Light from inside an underwater probe must reach an oxygen-sensing dye on the wet side of this piece and come back, while 2 bar of water pushes on it with 25 N. It sits in a plastic cap, and the datum is the cap's inner seat: behind it the bore is 13.8, ahead a 12.6 bore, whose first 0.9 flares to 13.15 at the seat, runs 2.3 to a ledge with a 10.5 opening, and the cap's rim ends 5.4 ahead. Four lugs, staked in the cap's wall 1 behind the seat once the piece is in, reach in to 12.8 across and hold it. An O-ring, 10 x 1.5, seals it there; 1.1 behind the seat the probe's nose offers a land from 10.6 to 11.8 across, and inside that a ring tag 10.2 x 8.3 is glued to the piece. Light needs 8 clear, and we use 5,000 a year, plus spares.

The piece must be clear and take a coating, so it is acrylic from a polished mould, gated on the flange, away from the light. The wet side is then sprayed with the dye and a black cover coat. The flange has only 0.05 a side in the cap's 13.8 bore, where the gate's stub would jam, so its edge has a flat 0.5 deep at the gate. The flat goes between two of the cap's lugs: it lies 6.35 from the axis, and a lug, which reaches in to 6.4, would miss it.

A flange 13.7 across and 1 thick lies against the seat and leaves 0.1 to the nose. Under pressure the nose backs it: 25 N on 21 mm² is 1.2 MPa. The neck is 10.2 across, so the O-ring has 1.2 of room and is squeezed 20%. A step 0.4 high keeps the ring forward in its bore.

The end is a shallow dish, at least 1.1 thick. Even taken as a flat disc 8.2 across, it sees 1.26 x 0.2 x 4.1² / 1.1² = 3.5 MPa, well within acrylic's strength. Its outside is convex, so bubbles slide toward the rim, and it stops 1.1 short of the cap's rim, which shields it.

The model, in CadQuery:

```python
"""Dome. Clear dish that carries the dye and the black coat on its water side

z = 0 is the back of the flange; the cap's seat is at z = 1, and z runs toward the water.
"""

import math

import cadquery as cq

RING_GAP = 0.8
DOME_D = 13.7
DOME_T = 1
NECK_R = 5.1
DOME_CORD = 1.5
DOME_STEP = 0.4
GATE_ROOM = 0.5  # depth of the flat on the flange's edge, which leaves room for the gate's stub
DOME_BORE_R = NECK_R + RING_GAP * DOME_CORD

step = DOME_BORE_R - 0.05


def crown_mid(top, rim):
    """Middle point of the arc that leaves the axis level at top and ends at rim"""
    r, z = rim
    drop = top - z
    radius = (r**2 + drop**2) / (2 * drop)
    half = math.asin(r / radius) / 2
    return (radius * math.sin(half), top - radius * (1 - math.cos(half)))


wall = [
    (4, 3.3),
    (4.1, 0),
    (DOME_D / 2, 0),
    (DOME_D / 2, DOME_T),
    (step, DOME_T),
    (step, DOME_T + DOME_STEP),
    (NECK_R, DOME_T + DOME_STEP),
    (NECK_R, 3.6),
    (NECK_R - 0.4, 4.3),
]

result = (
    cq.Workplane("XZ")
    .moveTo(0, 4.2)
    .threePointArc(crown_mid(4.2, wall[0]), wall[0])
    .polyline(wall[1:], includeCurrent=True)
    .threePointArc(crown_mid(5.3, wall[-1]), (0, 5.3))
    .close()
    .revolve(360, (0, 0, 0), (0, 1, 0))
    .cut(  # flat for the gate; it clears the step
        cq.Workplane("XY", origin=(DOME_D / 2 - GATE_ROOM, 0, 0))
        .box(2, DOME_D, 4 * DOME_T, centered=(False, True, True))
    )
)
```
